A hand controller needs a round four-way trim button: press an edge, and the switch under that edge clicks. Measure from the top of the circuit board, on the button's axis.

Four tactile switches stand at 6.75 mm radius, at 0°, 90°, 180° and 270°. Their 3.5 mm plungers end at 11 mm height, travel 0.25 mm and need 1.6 N. The deck above has a 14 mm hole. Its underside is at 13.3 mm, with a recess 16.4 mm wide below the hole, and the raised rim round the hole ends at 16.2 mm. Two keys, 1.2 mm wide, hang from the deck at 45° and 225°, at 7.2 to 9.2 mm radius, down to 11.5 mm height.

The button must not fall out, turn, or press all four switches when pushed in the middle. 400,000 a year, two per controller.

The four switches can carry the button as well as sense it, so it needs no pivot or spring. It is a hollow ABS moulding with 1.1 mm side walls.

The body is 13.5 mm across, 0.25 mm clear of the hole all round, and stands 1 mm above the rim. A 15.8 mm flange under the deck traps it, and the flange also hides the parting line and the gate. Two keyways, 1.7 mm wide, fit round the deck's keys and stop it turning.

Four small pushers reach down from the flange to the plungers at 11 mm. Rocking by about 2° gives 6.75 x tan 2.1° = 0.25 mm, the switch's full travel.

A centre post ends 0.15 mm above the board. A push in the middle lands on it before the switches have moved their 0.25 mm. Grooves and sunk triangles mark the four directions for the thumb.

The model, in build123d:

```python
"""Trim pad. Four-way rocker that rests on its four switches; the post keeps them from being pressed all at once. Its origin lies on the board."""

from build123d import *

PAD_R = 6.75
PAD_TOP = 28.6
PAD_FLANGE_R = 7.9
PAD_FLANGE_Z = 23
PAD_WALL = 1.1
PAD_KEY = 1.2
PAD_POST_GAP = 0.15
BOARD_Z = 10.2
BOARD_T = 1.2
BOARD_TOP = BOARD_Z + BOARD_T
TACT_AT = 6.75
TACT_SWITCH_H = 11  # height of the switch plunger's top over the board
UP = (Align.CENTER, Align.CENTER, Align.MIN)


def turned(*points):
    """A solid of revolution about z from (radius, z) corners; a third number rounds that corner."""
    with BuildPart() as solid:
        with BuildSketch(Plane.XZ) as section:
            Polygon(*[p[:2] for p in points], align=None)
            for r, z, edge in (p for p in points if len(p) == 3):
                fillet(section.vertices().sort_by_distance((r, z, 0))[0], edge)
        revolve(axis=Axis.Z)
    return solid.part


def slab(points, half_width, plane=Plane.XZ):
    """A side outline, extruded to both sides of its plane."""
    face = plane * Face(Wire.make_polygon(points))
    return Solid.extrude(face.moved(Location(plane.z_dir * -half_width)), plane.z_dir * 2 * half_width)


top, flange, inner = PAD_TOP - BOARD_TOP, PAD_FLANGE_Z - BOARD_TOP, PAD_R - PAD_WALL
with BuildPart() as pad:
    add(turned((0, top - 0.35), (PAD_R - 0.06, top, 0.7), (PAD_R, flange + PAD_WALL), (PAD_FLANGE_R, flange + PAD_WALL), (PAD_FLANGE_R, flange),
               (inner, flange), (inner - 0.1, top - 1.6, 0.4), (1.2, top - 1.8), (1, PAD_POST_GAP, 0.8), (0, PAD_POST_GAP)))
    with Locations((0, 0, top - 0.5)):
        with PolarLocations(0, 2, 45, 180):
            add(slab([(-0.25, 0), (0.25, 0), (0.9, 0.7), (-0.9, 0.7)], PAD_R + 1), mode=Mode.SUBTRACT)  # grooves between the sectors
    with BuildSketch(Plane.XY.offset(top - 0.45)):
        with PolarLocations(4.2, 4):
            RegularPolygon(1.2, 3)
    extrude(amount=1, mode=Mode.SUBTRACT)
    with Locations((0, 0, TACT_SWITCH_H)):
        with PolarLocations(TACT_AT, 4):
            Cylinder(1, flange - TACT_SWITCH_H + 0.2, align=UP)  # pushers
    with Locations((0, 0, flange - 0.5)):
        with PolarLocations(PAD_R + 1.2, 2, 45):
            Box(2.2, PAD_KEY + 0.5, 2.5, align=UP, mode=Mode.SUBTRACT)  # keyways

result = pad.part
```
